- Closes a spare M8 × 1 hole against dirt, and comes out by hand when an adjusting screw has to move there.
- Hole: through a 5 mm aluminium wall into a pocket. A sliding lug in the pocket comes to 6.5 mm from the wall's outer face.
- Beside the hole: a flange surface 6 mm from the hole's axis, joined to the wall by a 1 mm radius.
- It may also be used in a 7 mm thick plate with the same thread.
- No pressure and no load beyond tightening; indoors, 0 to 50 °C.
- Tool: flat screwdriver.
- Two per module, 2,000 a year.

With no load, this is a quick bar job: free-cutting steel, turned, slotted and zinc-plated against rust.

The threaded end is 5.5 mm long. It fills the 5 mm wall and still stays 1 mm away from the moving lug. A 6.6 mm neck under the head, 1.6 mm long, gives the threading tool room to run out, so the plug screws fully home.

The head is 11.5 mm across to cover the hole. Its edge comes within 0.25 mm of the flange, where the 1 mm corner radius would hold it off its seat. So a 9 mm collar, 0.8 mm thick, does the seating and lifts the head clear of the radius. A slot 1.5 mm wide and 1.2 mm deep takes the screwdriver.

The part in FreeCAD (millimetres):

```python
"""Cover plug. Bears on z = 0, with its thread toward -z."""

import FreeCAD as App
import Part
from FreeCAD import Vector

EDGE = 0.3
PLUG_HEAD_D, PLUG_HEAD_T, PLUG_HEAD_R, PLUG_COLLAR_D, PLUG_COLLAR_T = 11.5, 2.2, 0.8, 9, 0.8
PLUG_L, PLUG_NECK_D, PLUG_NECK_L, PLUG_SLOT_W, PLUG_SLOT_DEPTH = 5.5, 6.6, 1.6, 1.5, 1.2
STOP_D = 8


def turned(points):
    """The half section of a round piece, from (radius, z) corners."""
    corners = [Vector(x, 0, z) for x, z in points]
    return Part.Face(Part.makePolygon(corners + corners[:1]))


r, neck, collar, head = STOP_D / 2, PLUG_NECK_D / 2, PLUG_COLLAR_D / 2, PLUG_HEAD_D / 2
top = PLUG_COLLAR_T + PLUG_HEAD_T
section = turned([(0, -PLUG_L), (neck, -PLUG_L), (r, r - neck - PLUG_L), (r, -PLUG_NECK_L), (neck, -PLUG_NECK_L), (neck, 0),
                  (collar, 0), (collar, PLUG_COLLAR_T), (head - EDGE, PLUG_COLLAR_T), (head, PLUG_COLLAR_T + EDGE), (head, top), (0, top)])
part = section.revolve(Vector(0, 0, 0), Vector(0, 0, 1), 360)

rim = [e for e in part.Edges if isinstance(e.Curve, Part.Circle) and abs(e.CenterOfMass.z - top) < 1e-4]
part = part.makeFillet(PLUG_HEAD_R, rim)

slot_l = PLUG_HEAD_D + 1
slot = Part.makeBox(slot_l, PLUG_SLOT_W, PLUG_SLOT_DEPTH,
                    Vector(-slot_l / 2, -PLUG_SLOT_W / 2, top - PLUG_SLOT_DEPTH))

result = part.cut(slot)
Part.show(result)
```
